Each foot of a dancing robot needs a tread that grips painted stage floors without marking them. The foot's flat underside lies 66 mm below the ankle axis, which should be 78 mm above the floor; measured from that axis along the foot, its half outline runs from 8 mm wide at 130 ahead, through 21.5 mm at 100 ahead and 36 behind, to 13 mm at 50 behind. The ankle only tips forward and back, so when the leg leans sideways the foot has to roll over its edge. A landing presses with 477 N. Ten are needed a year, for dry indoor use.

The tread has to cushion, grip and act as the missing sideways joint. Urethane foam does the first two. At ten a year I rout it from sheet, since a mould would not pay.

The heights leave 12 mm for its thickness. The lower edge is rounded to 8 mm all round, so a leaning leg rolls the foot over a curve and not a sharp corner. That leaves a flat tread 29 mm wide for standing.

The outline is 186 mm long and 45 mm wide, 1 mm outside the foot along the sides and 4 mm beyond the toe, so the foam meets an obstacle first. A landing on the whole flat presses with about 477 / 4700 = 0.1 MPa. On the edge alone it is far more, so wear there is to be tested.

The shape is symmetrical about its length, so one piece fits either foot. Its plain top face is left flat for bonding.

The model, in build123d:

```python
"""Sole. The origin lies in the top face, on the foot's centre line, 66 mm straight below the ankle axis; -y is ahead and +z is up."""

from build123d import *

SOLE_T = 12
SOLE_EDGE = 8
SOLE_CORNER = 10
SOLE_PLAN = [(14, -134), (22.5, -102), (22.5, 36), (15, 52)]


def whole(half):
    """A symmetric outline from its half at +x."""
    return [*half, *[(-x, y) for x, y in reversed(half)]]


with BuildPart() as sole:
    with BuildSketch() as plan:
        Polygon(*whole(SOLE_PLAN), align=None)
        fillet(plan.vertices(), SOLE_CORNER)
    extrude(amount=-SOLE_T)
    fillet(sole.edges().group_by(Axis.Z)[0], SOLE_EDGE)  # the foot rolls on this edge in place of an ankle roll joint

result = sole.part
```
